When a cleaning robot drives into its station, three probes meet it, and one upright must carry them and bear the drive's full push of 1,440 N on any of them. The upright is welded to a base 22 mm above the floor and, at 862 mm, to two ties whose inner faces are 146 mm apart. The probes take M5 screws at ±56 mm from its centre line, at heights of 279 and 383, 478 and 570, and 820 mm, and behind them pass two 10 mm power cores at 331, a 31 mm hose at 524 and a 14 mm hose at 830; a 22 mm sensor reaches in at 420. The station is indoors but splashed, and 300 are built a year.

The worst push is on the middle probe. Between base and ties that gives 1,440 × 502 × 338 / 840 = 291,000 N mm. A flat strip 3 mm thick would fold under it. I bend the same sheet into a channel 146 mm wide with 40 mm flanges. At the 40 mm hose hole, its weakest place, the section modulus is about 2,570 mm³, so the stress is 113 MPa, half the yield of S235.

Mild steel is right because both ends are welded, and it is painted with the station. The web faces the robot and gives the probes a flat seat. The flanges point to the wall and meet the ties.

Ten 6.4 mm holes take M5 clinch nuts, so a probe can be changed from the front. Larger holes pass the lines: 40 mm at 331 and 524, and 24 mm at 830, each with room for a grommet. The sensor has a 30 mm hole.

CAD program (FreeCAD, mm):

```python
"""Dock column. A channel, which bears the full push of the robot's drive; two stays tie its top to the back."""

import FreeCAD as App
import Part
from FreeCAD import Vector

FILL_Z = 830
PORT_Z = 524
BAR_Z = (310, 352)
DOCK_LOW = 22
COLUMN_X = 1140
CHARGE_Z = sum(BAR_Z) / 2
AHEAD = Vector(1, 0, 0)
SIDES = (-1, 1)  # right, left


def rounded(x, half, r):
    """A block from x ahead, with its two upright edges at x rounded."""
    block = Part.makeBox(COLUMN_X + COLUMN_DEPTH - x, 2 * half, COLUMN_TOP - DOCK_LOW, Vector(x, -half, DOCK_LOW))
    edges = [e for e in block.Edges if abs(e.CenterOfMass.x - x) < 1e-6 and abs(abs(e.CenterOfMass.y) - half) < 1e-6]
    return block.makeFillet(r, edges)


def bores(d, depth, places):
    """Round holes, ahead from each place."""
    return [Part.makeCylinder(d / 2, depth + 2, p - AHEAD, AHEAD) for p in places]


CLINCH = {4: (5.4, 7.9, 2), 5: (6.4, 8.7, 2), 6: (8.7, 11, 4)}  # hole, across, high
NOSE_LENS = (0, 420)
PROBE_SCREWS = [(s * 56, z + dz) for z, dz in ((FILL_Z, -10), (PORT_Z, 46), (PORT_Z, -46), (CHARGE_Z, 52), (CHARGE_Z, -52)) for s in SIDES]
COLUMN_TOP = 872
COLUMN_HALF = 73
COLUMN_DEPTH = 40
COLUMN_HOLES = [(24, FILL_Z), (40, PORT_Z), (40, CHARGE_Z)]

t, r = 3, 3  # sheet, inside radius
column = rounded(COLUMN_X, COLUMN_HALF, r + t).cut(rounded(COLUMN_X + t, COLUMN_HALF - t, r))

holes = bores(CLINCH[5][0], t, [Vector(COLUMN_X, y, z) for y, z in PROBE_SCREWS])
for d, z in (*COLUMN_HOLES, (30, NOSE_LENS[1])):
    holes += bores(d, t, [Vector(COLUMN_X, 0, z)])

result = column.cut(holes).removeSplitter()
Part.show(result)
```
